The wrist joins a robot's forearm to its turning tool flange. The datum is the centre of the tool face, with Y back toward the robot, Z up and X across.

- Forearm: an eye 210 mm wide, centred at Y 250, Z 300, on a 50 mm pin 379 mm long in 62 mm sleeves.
- Levelling link: a 50 mm pin at Y 147, Z 465. The link's eye begins at X 128.
- Flange reducer: 150 mm case, its flange's underside at Z 160, twelve M8 on 170 mm. The motor stands above it on a 196 mm stool.
- Below the reducer, a 150 mm sealing liner from Z 79 to 141 passes air to the flange from two fittings.
- Valve bracket: two M8 at X −140, Y ±25, Z 235.
- Keeper of the forearm's pin: four M6 on 76 mm, on the ear's face at X −190.
- Slip ring under the body: two 6 mm dowels at Y ±83, in the lip's underside at Z 76.
- Mastering gauge: an M10 cartridge at X −142, Y 0, Z 131, whose pin reaches through the liner to the flange.
- Grease ports: two in the stool at Z 190, at −75° and −135° from X toward Y, reached through the well's wall.
- Rating plate: bonded on at 140 mm radius, from −40° to 8° and Z 196 to 260.
- Load: 180 kg. A hard stop tilts the wrist with 3.4 kN m and puts 35 kN on the link's pin.
- 200 a year, in dust.

Three axes meet here: the forearm's pin, the link's pin and the upright flange drive. I build the body round the drive, as a well open at the top, because reducer, stool and motor go in from above.

One 150 mm bore seats both the reducer's case and the liner, so the flange's seals run true to its bearings. Two G1/4 ports reach the liner from outside.

Two ears grow back from the well and straddle the forearm's eye with 4 mm on each side. Their 62 mm bores are about 80 mm long, which spreads the sleeves' load. A horn, 52 mm wide with a 104 mm boss, rises on one side for the link's pin and ends 4 mm short of the link.

The wrist hangs at the end of the arm, so weight counts, and I choose A356. Sand casting on its side forms well, ears and horn in one piece. It is heat-treated, milled from three sides and honed in its close seats.

The part in CadQuery (millimetres):

```python
"""Wrist body."""

import math
import cadquery as cq

WRIST_OUT, WRIST_DOWN = 250, 300
FRONT_LEVER_L, FRONT_LEVER_RISE = 195, 58  # upper levelling loop
GAUGE_REACH = 68
GAUGE_GAP = 2
NOSE_EYE, WRIST_FORK = (-105, 105), (-190, 189)
WRIST_HORN = (72, 124)
PIN_D = 50
SPACER_D = 62
EYE_GAP = 4
KEEPER_CIRCLE = 76
KEEPER_SCREWS = 4
WRIST_GEAR = {"flange_d": 190, "flange_t": 18, "case_d": 150, "circle": 170, "screws": 12}
STOCK = 4  # on machined faces of castings
TOOLING_D, TOOLING_HEAD_D = 8, 11.5  # holes by which castings are screwed to their fixtures for milling; those into closed rooms are plugged
DRAFT = 1.5
SLOPE = math.tan(math.radians(DRAFT))
LEAD_IN = 0.8
WAYS = {"+X": (1, 0, 0), "-X": (-1, 0, 0), "+Z": (0, 0, 1), "-Z": (0, 0, -1)}
G14 = 13.16  # pipe thread G1/4
PITCH = {6: 1, 8: 1.25, 10: 1.5, G14: 1.337}
TAP_DRILL = {6: 5, 8: 6.8, 10: 8.5, G14: 11.8}
CLEAR = {6: 6.6}
CENTRE = [(0, 0)]


def polar(r, angle):
    return r * math.cos(math.radians(angle)), r * math.sin(math.radians(angle))


def circle_of(d, count, start=0.0, about=(0, 0)):
    return [(about[0] + u, about[1] + v) for u, v in (polar(d / 2, start + 360 * k / count) for k in range(count))]


def on(way, level, points=CENTRE):
    """Spots on the face at this level that looks this way; points are the other two coordinates, in the order x, y, z."""
    k = "XYZ".index(way[1])
    return [cq.Location(cq.Plane((*p[:k], level, *p[k:]), (0, 1, 0), WAYS[way])) for p in points]


def around(r, z, angles):
    """Spots on a cylinder about Z."""
    return [cq.Location(cq.Plane((*polar(r, a), z), (0, 0, 1), (*polar(1, a), 0))) for a in angles]


def across(y=0, z=0):
    """The place of a feature that is drawn on YZ and stands along X."""
    return cq.Location(cq.Plane.named("YZ", (0, y, z)))


def turned(profile, at=cq.Location()):
    return cq.Workplane("XZ").polyline(profile).close().revolve(360, (0, 0), (0, 1)).val().moved(at)


def rod(d, z0, z1, at=cq.Location()):
    return turned([(0, z0), (d / 2, z0), (d / 2, z1), (0, z1)], at)


def faced(spots, d, height=STOCK + 1):
    """A round machined face."""
    return [rod(d, 0, height, spot) for spot in spots]


def seat(spots, d, depth):
    """A finished bore with a lead-in."""
    r = d / 2
    return [turned([(0, 0), (r + LEAD_IN, 0), (r, -LEAD_IN), (r, -depth), (0, -depth)], spot) for spot in spots]


def drilled(spots, d, depth):
    return [rod(d, -depth, 0, spot) for spot in spots]


def sunk_tooling(spots, depth, head_d, head_depth):
    """Tooling holes in a face that is milled: a larger drill sinks the screws' heads below the cut."""
    head = [(0, 0), (head_d / 2, 0), (head_d / 2, -head_depth), (0, -head_depth - 0.3 * head_d)]
    return drilled(spots, TOOLING_D, depth) + [turned(head, spot) for spot in spots]


def tapped(spots, d, depth):
    r, core, end = d / 2, TAP_DRILL[d] / 2, depth + 3 * PITCH[d]
    return [turned([(0, 0), (r, 0), (r, -depth), (core, -depth), (core, -end), (0, -end)], spot) for spot in spots]


def boss(d, root, tip, at):
    """A cast boss with draft, d across at its tip."""
    return turned([(0, root), (d / 2 + abs(tip - root) * SLOPE, root), (d / 2, tip), (0, tip)], at)


def eye(d, span, parting, at):
    """A cast eye with stock on both faces and draft both ways from the parting."""
    z0, z1 = span[0] - STOCK, span[1] + STOCK
    return turned([(0, z0), (d / 2, z0), (d / 2 + max(parting - z0, z1 - parting) * SLOPE, parting), (d / 2, z1), (0, z1)], at)


def wrap(circles, z=0.0, inset=0.0):
    """The outline that runs anticlockwise round circles (x, y, r)."""
    rings = [(cq.Vector(x, y, z), r - inset) for x, y, r in circles]
    normals = []
    for (a, ra), (b, rb) in zip(rings, rings[1:] + rings[:1]):
        normals.append(math.degrees(math.atan2((b - a).y, (b - a).x) - math.acos((ra - rb) / (b - a).Length)))
    edges = []
    for k, (c, r) in enumerate(rings):
        sweep = (normals[k] - normals[k - 1]) % 360
        arc = [c + cq.Vector(*polar(r, normals[k - 1] + sweep * t), 0) for t in (0, 0.5, 1)]
        ahead, r_ahead = rings[(k + 1) % len(rings)]
        edges += [cq.Edge.makeThreePointArc(*arc), cq.Edge.makeLine(arc[2], ahead + cq.Vector(*polar(r_ahead, normals[k]), 0))]
    return cq.Wire.assembleEdges(edges)


def slab(circles, root, tip, at, slope=SLOPE):
    """A cast outline drawn from root to tip with draft."""
    return cq.Solid.makeLoft([wrap(circles, root), wrap(circles, tip, abs(tip - root) * slope)], True).moved(at)


def cushion(circles, z0, parting, z1, edge, at):
    """A cast outline with draft both ways from the parting and both edges rounded."""
    shape = cq.Solid.makeLoft([wrap(circles, z, abs(z - parting) * SLOPE) for z in (z0, parting, z1)], True)
    return cq.Workplane(obj=shape).edges("<Z or >Z").fillet(edge).val().moved(at)


def oblong(x0, x1, y0, y1, r):
    return [(x0 + r, y0 + r, r), (x1 - r, y0 + r, r), (x1 - r, y1 - r, r), (x0 + r, y1 - r, r)]


def oval(x, y0, y1, z0, z1, n, mid, slope):
    """The outline across X at x, widest at height mid; n is 2 for an ellipse and 6 for nearly square."""
    y, half, edges = (y0 + y1) / 2, (y1 - y0) / 2, []
    for high in (z1 - mid, z0 - mid):
        lean = slope * abs(high)
        turns = [k * math.pi / 400 for k in range(401)]
        rise = [abs(math.sin(t)) ** (2 / n) if 0 < k < 400 else 0 for k, t in enumerate(turns)]
        fine = [cq.Vector(x, y + (half - lean * r) * math.copysign(abs(math.cos(t)) ** (2 / n), math.cos(t)), mid + high * r) for t, r in zip(turns, rise)]
        run = [0]
        for a, b in zip(fine, fine[1:]):
            run.append(run[-1] + (b - a).Length)
        points = [fine[0]]
        for k in range(1, 12):
            s = run[-1] * k / 12
            i = max(j for j, length in enumerate(run) if length <= s)
            points.append(fine[i] + (fine[i + 1] - fine[i]) * ((s - run[i]) / (run[i + 1] - run[i])))
        points.append(fine[-1])
        ways = [cq.Vector(0, -lean, way * high).normalized() * (run[-1] / 12) for way in (1, -1)]
        edges.append(cq.Edge.makeSpline(points, tangents=ways, parameters=list(range(13)), scale=False))
    return cq.Wire.assembleEdges(edges)


def even(rows, count):
    """Rows at even steps, on curves that pass through the given ones and never overshoot them."""
    steps = [math.hypot(b[0] - a[0], max(abs(v - u) for u, v in zip(a[1:5], b[1:5]))) for a, b in zip(rows, rows[1:])]
    rates = [[(v - u) / h for u, v in zip(a, b)] for a, b, h in zip(rows, rows[1:], steps)]
    slopes = [rates[0], *([2 * p * q / (p + q) if p * q > 0 else 0 for p, q in zip(a, b)] for a, b in zip(rates, rates[1:])), rates[-1]]
    out = []
    for i in range(count):
        s, k = i * sum(steps) / (count - 1), 0
        while k < len(steps) - 1 and s > steps[k]:
            s, k = s - steps[k], k + 1
        t, h = s / steps[k], steps[k]
        out.append([(1 + 2 * t) * (1 - t) ** 2 * a + t * (1 - t) ** 2 * h * p + t * t * (3 - 2 * t) * b + t * t * (t - 1) * h * q for a, b, p, q in zip(rows[k], rows[k + 1], slopes[k], slopes[k + 1])])
    return out


def neighbours(rows):
    return [(rows[max(k - 1, 0)], rows[min(k + 1, len(rows) - 1)]) for k in range(len(rows))]


def body(rows, parting, count):
    """A smooth solid along X through rows (x, y0, y1, z0, z1, an oval's n)."""
    rows = even(rows, count)
    steep = [min(math.hypot(1, max(abs(b[1] - a[1]), abs(b[2] - a[2])) / (b[0] - a[0])), 2.6) for a, b in neighbours(rows)]
    return cq.Solid.makeLoft([oval(*r, parting, SLOPE * s) for r, s in zip(rows, steep)])


UPRIGHT = cq.Plane((0, 0, 0), (0, 0, 1), (1, 0, 0))

WRIST_WELL_D, WRIST_GEAR_Z, JOURNAL_D, WRIST_LIP_Z, LINER_Z = 204, 178, 144, 76, (79, 141)
WRIST_PIVOT = (WRIST_OUT, WRIST_DOWN)
HORN_PIVOT = (WRIST_OUT - polar(FRONT_LEVER_L, FRONT_LEVER_RISE)[0], WRIST_DOWN + polar(FRONT_LEVER_L, FRONT_LEVER_RISE)[1])
WRIST_STEPS = [(0, WRIST_LIP_Z), (90, WRIST_LIP_Z), (93, 104), (104, 110), (107, 136), (126, 142), (131, 150), (131, 165), (0, 165)]
WRIST_ROWS = [(148, -134, 134, -134, 134, 2), (230, -146, 136, -136, 137, 2.1), (310, -160, 136, -136, 140, 2.2), (390, -176, 134, -130, 134, 2.5), (500, -186, 120, -110, 118, 3.4)]
WRIST_RIM = cq.Plane((0, 0, 398), (1, 0, 0.47), (-0.47, -0.36, 1))
WRIST_EARS = {side: [(10, 190, 36), (50, 182, 30), (*WRIST_PIVOT, 74), (205, 349, 42), (20, top, 30)] for side, top in ((-1, 296), (1, 359))}
EAR_PLAN = [(112, -20), (176, 170), (176, 340), (140, 340), (140, 170), (124, 96), (60, 96)]
WRIST_HORN_OUTLINE = [(60, 370, 30), (135, 370, 30), (*HORN_PIVOT, 56), (50, 450, 20)]
WRIST_WINDOW = [(118, 272, 20), (150, 320, 20), (160, 358, 16), (124, 322, 20)]
WRIST_GEAR_RING = circle_of(WRIST_GEAR["circle"], WRIST_GEAR["screws"], 0)
VALVE_PAD_X, VALVE_PAD_SCREWS = -140, [(-25, 235), (25, 235)]
AIR_GROOVES, AIR_BEARINGS = (95, 118), (165, 150)
AIR_PORTS = around(93, AIR_GROOVES[0], AIR_BEARINGS[:1]) + around(106.5, AIR_GROOVES[1], AIR_BEARINGS[1:])
FLANGE_GAUGE_X, FLANGE_GAUGE_Z = -JOURNAL_D / 2 - GAUGE_GAP - GAUGE_REACH, 131
FLANGE_GAUGE = on("-X", FLANGE_GAUGE_X, [(0, FLANGE_GAUGE_Z)])
WRIST_PLUGS = around(137, 190, [-75, -135])  # capped holes lead to the reducer's grease ports
EAR_TOOLING, WELL_TOOLING = [(180, 222), (194, 368)], circle_of(166, 4, 45)
SLIP_RING_DOWELS = circle_of(166, 2, 90)
RATING_R = 140
RATING_BEARINGS = (-40, 8)
RATING_Z = (196, 260)
GEAR_SEAT_Z = WRIST_GEAR_Z - WRIST_GEAR["flange_t"]
WRIST_CUTS = [
    *drilled(on("-X", -EAR_PLAN[1][0], EAR_TOOLING), TOOLING_D, 40),
    *drilled(on("+X", EAR_PLAN[1][0], EAR_TOOLING), TOOLING_D, 40),
    *sunk_tooling(on("+Z", GEAR_SEAT_Z + STOCK, WELL_TOOLING), 90, TOOLING_HEAD_D, 12),
    *faced(on("+Z", GEAR_SEAT_Z), WRIST_GEAR["flange_d"] + 3),
    *seat(on("+Z", GEAR_SEAT_Z), WRIST_GEAR["case_d"], GEAR_SEAT_Z - LINER_Z[0]),
    *tapped(on("+Z", GEAR_SEAT_Z, WRIST_GEAR_RING), 8, 18),
    *[tool for way, x in zip(("-X", "+X"), WRIST_FORK) for tool in faced(on(way, x, [WRIST_PIVOT]), 140) + seat(on(way, x, [WRIST_PIVOT]), SPACER_D, 83)],
    *faced(on("+X", WRIST_HORN[1], [HORN_PIVOT]), 128, height=14),
    *seat(on("+X", WRIST_HORN[1], [HORN_PIVOT]), PIN_D, 57),
    *faced(on("-X", WRIST_HORN[0], [HORN_PIVOT]), 110),
    *faced(on("-X", VALVE_PAD_X, [(0, 235)]), 96),
    *tapped(on("-X", VALVE_PAD_X, VALVE_PAD_SCREWS), 8, 16),
    *tapped(AIR_PORTS, G14, 10),
    *drilled(AIR_PORTS, 5, 34),
    *drilled(WRIST_PLUGS, 20, 32),
    *drilled(on("-Z", WRIST_LIP_Z, SLIP_RING_DOWELS), 6, 12),
    *tapped(on("-X", WRIST_FORK[0], circle_of(KEEPER_CIRCLE, KEEPER_SCREWS, 45, WRIST_PIVOT)), 6, 13),
    *tapped(FLANGE_GAUGE, 10, 23),
    *drilled(FLANGE_GAUGE, CLEAR[6], GAUGE_REACH),
]


def wrist_casting():
    first, last = (polar(RATING_R, a)[1] for a in RATING_BEARINGS)
    rating_pad = slab(oblong(first - 4, last + 4, RATING_Z[0] - 4, RATING_Z[1] + 4, 5), 90, RATING_R + 5, across())
    casting = (
        cq.Workplane(obj=body(WRIST_ROWS, 0, count=8).moved(cq.Location(UPRIGHT)))
        .cut(cq.Workplane(WRIST_RIM).box(1000, 1000, 300, centered=(True, True, False)))
        .cut(cq.Workplane("XY", origin=(-300, 0, 390)).box(300 + WRIST_HORN[0] + 16, 300, 210, centered=False))
        .cut(cq.Workplane("XY", origin=(-300, 136, 100)).box(600, 164, 500, centered=False))
        .union(turned(WRIST_STEPS))
        .union(cq.Workplane(obj=rating_pad).intersect(rod(2 * RATING_R, 0, WRIST_DOWN)))
    )
    for (side, outline), x in zip(WRIST_EARS.items(), WRIST_FORK):
        plan = cq.Workplane("XY", origin=(0, 0, 100)).polyline([(side * u, v) for u, v in EAR_PLAN]).close().extrude(350)
        casting = (
            casting.union(plan.intersect(slab(outline, 0, side * 185, across())))
            .union(boss(130, side * 160, x + side * STOCK, across(*WRIST_PIVOT)))
            .union(boss(104, side * 150, side * (NOSE_EYE[1] + EYE_GAP), across(*WRIST_PIVOT)))
        )
    return (
        casting.union(cushion(WRIST_HORN_OUTLINE, WRIST_HORN[0] + 3, 98, WRIST_HORN[1] - 3, 10, across()))
        .union(eye(104, WRIST_HORN, 98, across(*HORN_PIVOT)))
        .union(boss(86, -110, VALVE_PAD_X - STOCK, across(0, 235)))
        .union(boss(24, -80, FLANGE_GAUGE_X, across(0, FLANGE_GAUGE_Z)))
    )


def wrist_cores():
    floor = GEAR_SEAT_Z + STOCK
    return [
        turned([(0, 40), (73, 40), (73, LINER_Z[0]), (70, WRIST_LIP_Z + 7), (70, floor), (WRIST_WELL_D / 2, floor), (WRIST_WELL_D / 2 + 13, floor + 40), (WRIST_WELL_D / 2 + 13, 560), (0, 560)]),
        rod(54, WRIST_FORK[0] - 30, WRIST_FORK[1] + 30, across(*WRIST_PIVOT)),
        rod(42, WRIST_HORN[0] - 10, WRIST_HORN[1] + 10, across(*HORN_PIVOT)),
        *[slab(WRIST_WINDOW, side * 123, side * 210, across(0, drop), slope=0) for side, drop in ((-1, -20), (1, 0))],
    ]


wrist = (
    wrist_casting()
    .cut(cq.Workplane().newObject(wrist_cores()))
    .cut(cq.Workplane().newObject(WRIST_CUTS))
)

result = wrist
```
